- Works in the cylinder that helps a robot's arm carry its own weight. Oil on the rod side pulls; the other side holds air.
- Cylinder: honed steel bore of 56 mm.
- Rod: 36 mm, with an end thread M24 × 2, 30 mm long including a 4 mm relief. Its shoulder bears on the piston's rod-side face, the datum.
- Room: 80 mm back from that face.
- Seal: 56 × 48 × 5, with back-up rings, for a groove 6 wide. Guide rings: 56 × 53 × 9.7.
- Pressure: 176 to 296 bar in use, 400 bar at most, which is 58 kN on the rod.
- Stroke 214 mm, up to 0.4 m/s, at every move of the arm.
- No oil may pass to the air side.
- 1,000 a year.

Oil has two ways past a piston: round it and along the rod's thread. I close the second by making the thread blind. It is 33 mm deep in a body of 54, so solid metal remains behind the drill's point and no extra seal is needed.

Round the outside, the seal sits in the middle between two guide rings. The rings stand 30 mm apart, centre to centre, and carry the side load, so the lands can be 55.6 mm and never touch the honed bore. Each land is 7 mm wide, which is strong enough to back the seal against 400 bar. The other edges have a 0.5 mm chamfer. On the seal's groove it would widen the gap at the back-up rings from 0.2 to 0.7 mm, and the oil would squeeze them into it. So I only break these two edges, by 0.1 mm, which makes the gap 0.3 mm at the very edge and leaves 0.2 behind it. On the lathe the break may come to 0.2 mm at most.

The thread holds, though it bears more than the rod's 58 kN: oil that creeps under the shoulder fills the blind hole, and so presses on the piston over the whole bore. That is 40 MPa × π/4 × 56² = 98,500 N, which over half of π × 22.7 × 26 mm is about 106 MPa. Ductile iron of grade 500-7 yields in shear at about 185 MPa.

The body is turned from continuous-cast ductile iron bar, which is dense, cuts cleanly and is kind to the bore should a guide ring ever wear through. All grooves and the thread are cut on the lathe.

CAD program (build123d, mm):

```python
"""Piston. Z runs along its axis from the air-side face; the rod-side face, the brief's datum, lies at Z = 54."""

import math
from functools import cache
from types import SimpleNamespace as Sizes
from typing import NamedTuple
from build123d import *

WAYS = {"+X": (1, 0, 0), "-X": (-1, 0, 0), "+Y": (0, 1, 0), "-Y": (0, -1, 0), "+Z": (0, 0, 1), "-Z": (0, 0, -1)}
LEAD_IN = 0.5  # chamfer on seats, spigots and shaft ends
SEAL_BREAK = 0.1  # on the edges of the seal's groove, 0.2 at most: a lead-in there would open the gap at the back-up rings
DRILL_POINT, JIG_DRILL_POINT = 140, 118
BACKLASH = 0.08  # taken off each tooth, in modules


class Holes(NamedTuple):
    """Holes that go down from a plane. kind: drilled, jig-drilled, reamed, bored, tapped, tapped through, or sunk (flat-bottomed)."""
    name: str
    plane: Plane
    d: float
    depth: float
    spots: tuple = ((0, 0),)
    kind: str = "drilled"
    pitch: float = 0


class Recess(NamedTuple):
    """A round cut that stands on a plane. cored: the hole that is there before; island: a spigot that stays; mouth: height of a seat's or spigot's lead-in."""
    name: str
    plane: Plane
    d: float
    height: float
    cored: float = 0
    island: float = 0
    mouth: float = 0


class Flat(NamedTuple):
    """An open face, milled down to a plane."""
    name: str
    plane: Plane
    length: float
    width: float
    height: float


class Groove(NamedTuple):
    """A groove of diameter d, cut from the side into a bore or a mantle; it stands on its plane."""
    name: str
    plane: Plane
    bore: float
    d: float
    width: float


class Cone(NamedTuple):
    """A long lead-in under a plane, which closes a seal on its way into a bore of diameter d; the angle is to the axis."""
    name: str
    plane: Plane
    d: float
    depth: float
    angle: float


def on(way, x=0, y=0, z=0):
    """The plane at a point that looks one of the six ways."""
    return Plane((x, y, z), WAYS["+Z" if way[1] == "X" else "+X"], WAYS[way])


def polar(radius, angle):
    return radius * math.cos(math.radians(angle)), radius * math.sin(math.radians(angle))


def mouth_of(cone):
    return cone.d + 2 * cone.depth * math.tan(math.radians(cone.angle))


SPLINE = Sizes(module=0.8, teeth=16, d=14.4, bore=11.4, neck=10.6)
CYLINDER_BORE = 56
ROD_THREAD = Sizes(d=24, pitch=2, length=30)
PISTON_LENGTH = 54


def outline(corners):
    """A sketch through corners (x, y) or (x, y, fillet radius)."""
    area = sum(a[0] * b[1] - b[0] * a[1] for a, b in zip(corners, [*corners[1:], corners[0]]))
    with BuildSketch() as sketch:
        Polygon(*[c[:2] for c in (corners if area > 0 else corners[::-1])], align=None)
        for x, y, radius in (c for c in corners if len(c) == 3):
            fillet(sketch.vertices().sort_by_distance((x, y, 0))[0], radius)
    return sketch.sketch


def rectangle(length, width, radius, x=0, y=0):
    return [(x + a * length / 2, y + b * width / 2, radius) for a, b in ((-1, -1), (1, -1), (1, 1), (-1, 1))]


def prism(corners, plane, height, taper=0):
    """An outline on a plane, extruded."""
    with BuildPart() as part:
        extrude(plane * outline(corners), amount=abs(height), dir=plane.z_dir * math.copysign(1, height), taper=taper)
    return part.part


def turned(corners, plane=Plane.XY):
    """An outline of (radius, height), revolved about a plane's normal."""
    with BuildPart() as part:
        revolve(plane.location * Rot(0, 0, 37) * Plane.XZ.location * outline(corners), axis=Axis(plane.origin, plane.z_dir))
    return part.part


def drum(d, low, high, plane=Plane.XY, bore=0):
    return turned([(bore / 2, low), (d / 2, low), (d / 2, high), (bore / 2, high)], plane)


def drilling(holes):
    """Diameter and full depth of the drill that goes first."""
    if holes.kind.startswith("tapped"):
        return round(holes.d - holes.pitch, 2), holes.depth + 3 * holes.pitch
    return (holes.d - 0.3, holes.depth + 2) if holes.kind == "reamed" else (holes.d, holes.depth)


def point_of(d, angle=DRILL_POINT):
    return d / 2 / math.tan(math.radians(angle / 2))


def removed_by(cut):
    """The solids that a machined feature takes away."""
    if isinstance(cut, Flat):
        return [prism(rectangle(cut.length, cut.width, 1), cut.plane, cut.height + 1)]
    if isinstance(cut, Groove):
        return [drum(cut.d, 0, cut.width, cut.plane) if cut.d > cut.bore else drum(cut.bore + 10, 0, cut.width, cut.plane, cut.d)]
    r = cut.d / 2
    if isinstance(cut, Cone):
        return [turned([(0, -cut.depth), (r, -cut.depth), (mouth_of(cut) / 2, 0), (0, 0)], cut.plane)]
    if isinstance(cut, Recess):
        if cut.island:
            core = cut.island / 2
            wall = [(core, 0), (r, 0), (r, cut.height + 1), (core - LEAD_IN, cut.height + 1), (core - LEAD_IN, cut.mouth), (core, cut.mouth - LEAD_IN)]
        elif cut.mouth:
            wall = [(0, 0), (r, 0), (r, cut.mouth - LEAD_IN), (r + 2 * LEAD_IN, cut.mouth + LEAD_IN), (0, cut.mouth + LEAD_IN)]
        else:
            wall = [(0, 0), (r, 0), (r, cut.height + 0.5), (0, cut.height + 0.5)]
        return [turned(wall, cut.plane)]
    d, depth = drilling(cut)
    wall = [(0, 0.5), (r, 0.5), (r, -cut.depth)]
    if cut.kind == "tapped through":
        wall[-1] = (r, -cut.depth - 2 * cut.pitch)
    if d < cut.d:
        wall += [(d / 2, wall[-1][1]), (d / 2, -depth)]
    angle = {"sunk": 180, "bored": 180, "jig-drilled": JIG_DRILL_POINT}.get(cut.kind, DRILL_POINT)
    hole = turned([*wall, (0, -depth - point_of(d, angle))])
    return [cut.plane.location * Pos(x, y) * hole for x, y in cut.spots]


def machine(*cuts):
    """Cuts machined features into the part that is being built."""
    if cuts:
        add([solid for cut in cuts for solid in removed_by(cut)], mode=Mode.SUBTRACT)


def stepped(steps, inside=False):
    """The corners (radius, z) of a stepped shaft or bore, with a lead-in on each outer edge but those of circlip grooves; the seal's groove has its edges just broken."""
    corners, z, sign = [], 0, -1 if inside else 1
    for k, (d, length) in enumerate(steps):
        for end, way, other in ((z, 1, k - 1), (z + length, -1, k + 1)):
            free = not 0 <= other < len(steps) or (sign * (d - steps[other][0]) > 3 * LEAD_IN and steps[other][1] > 2)
            lead = SEAL_BREAK if 0 <= other < len(steps) and steps[other] == SEAL_GROOVE else LEAD_IN
            corners += [(d / 2 - sign * lead, end), (d / 2, end + way * lead)][::way] if free else [(d / 2, end)]
        z += length
    return corners


def length_of(steps):
    return sum(length for _, length in steps)


def diameter_at(steps, z):
    return next(d for k, (d, _) in enumerate(steps) if length_of(steps[:k + 1]) > z)


def flank(module, teeth, radius):
    """Half the angle, in degrees, that an involute tooth of 20 degrees fills at a radius."""
    base = module * teeth / 2 * math.cos(math.radians(20))
    at_pitch, here = math.radians(20), math.acos(min(base / radius, 1))
    return math.degrees((math.pi / 2 - BACKLASH) / teeth + math.tan(at_pitch) - at_pitch - math.tan(here) + here)


@cache
def toothed(module, teeth):
    """The face of a spur gear, with a tooth on +X."""
    root, tip = module * (teeth / 2 - 1.25), module * (teeth / 2 + 1)
    start, edges = max(root, module * teeth / 2 * math.cos(math.radians(20))), []
    for k in range(teeth):
        middle = 360 * k / teeth
        up, down = ([polar(r, middle + side * flank(module, teeth, r)) for r in (root, start, 0.55 * start + 0.45 * tip, tip)] for side in (-1, 1))
        following = polar(root, middle + 360 / teeth - flank(module, teeth, root))
        arcs = (up[1:], (up[3], polar(tip, middle), down[3]), down[1:], (down[0], polar(root, middle + 180 / teeth), following))
        edges += [Edge.make_three_point_arc(*arc) for arc in arcs] + [Edge.make_line(*side[:2]) for side in (up, down) if start > root]
    return Face(Wire(edges))


def toothings(sizes):
    """Step, module and count of a shaft's teeth and spline."""
    return ([(len(sizes.steps) - 1, *sizes.teeth)] if hasattr(sizes, "teeth") else []) + ([(sizes.spline, SPLINE.module, SPLINE.teeth)] if hasattr(sizes, "spline") else [])


def key_seat(key, d, z):
    with BuildPart() as seat:
        with BuildSketch(on("+X", d / 2 - key.depth, 0, z)):
            SlotOverall(key.length, key.width)
        extrude(amount=key.height)
    return seat.part


def keyway_top(key, bore):
    return bore / 2 - key.depth + key.height + 0.3


def keyway(key, bore, low, high):
    top = keyway_top(key, bore)
    return prism([(0, -key.width / 2), (top, -key.width / 2), (top, key.width / 2), (0, key.width / 2)], on("+Z", z=low), high - low)


SEAL_GROOVE = (CYLINDER_BORE - 8, 6)
GUIDE_GROOVE = (53, 10)
LAND = (CYLINDER_BORE - 0.4, 7)
PISTON = Sizes(steps=[LAND, GUIDE_GROOVE, LAND, SEAL_GROOVE, LAND, GUIDE_GROOVE, LAND],
               cuts=[Holes("thread for the rod", on("+Z", z=PISTON_LENGTH), ROD_THREAD.d, ROD_THREAD.length + 3, kind="tapped", pitch=ROD_THREAD.pitch)])
sizes = PISTON

length = length_of(sizes.steps)
inside = stepped(sizes.bores, True) if hasattr(sizes, "bores") else [(0, 0), (0, length)]
with BuildPart() as part:
    add(turned(stepped(sizes.steps) + inside[::-1]))
    for key, z in (sizes.keys if hasattr(sizes, "keys") else []):
        add(key_seat(key, round(diameter_at(sizes.steps, z)), z), mode=Mode.SUBTRACT)
    for k, module, teeth in toothings(sizes):
        d, width = sizes.steps[k]
        with BuildSketch(on("+Z", z=length_of(sizes.steps[:k]))):
            Circle(d)
            add(toothed(module, teeth), mode=Mode.SUBTRACT)
        extrude(amount=width, mode=Mode.SUBTRACT)
    if hasattr(sizes, "keyway"):
        add(keyway(sizes.keyway, sizes.bores[0][0], 0, length), mode=Mode.SUBTRACT)
    machine(*sizes.cuts)

result = part.part
```
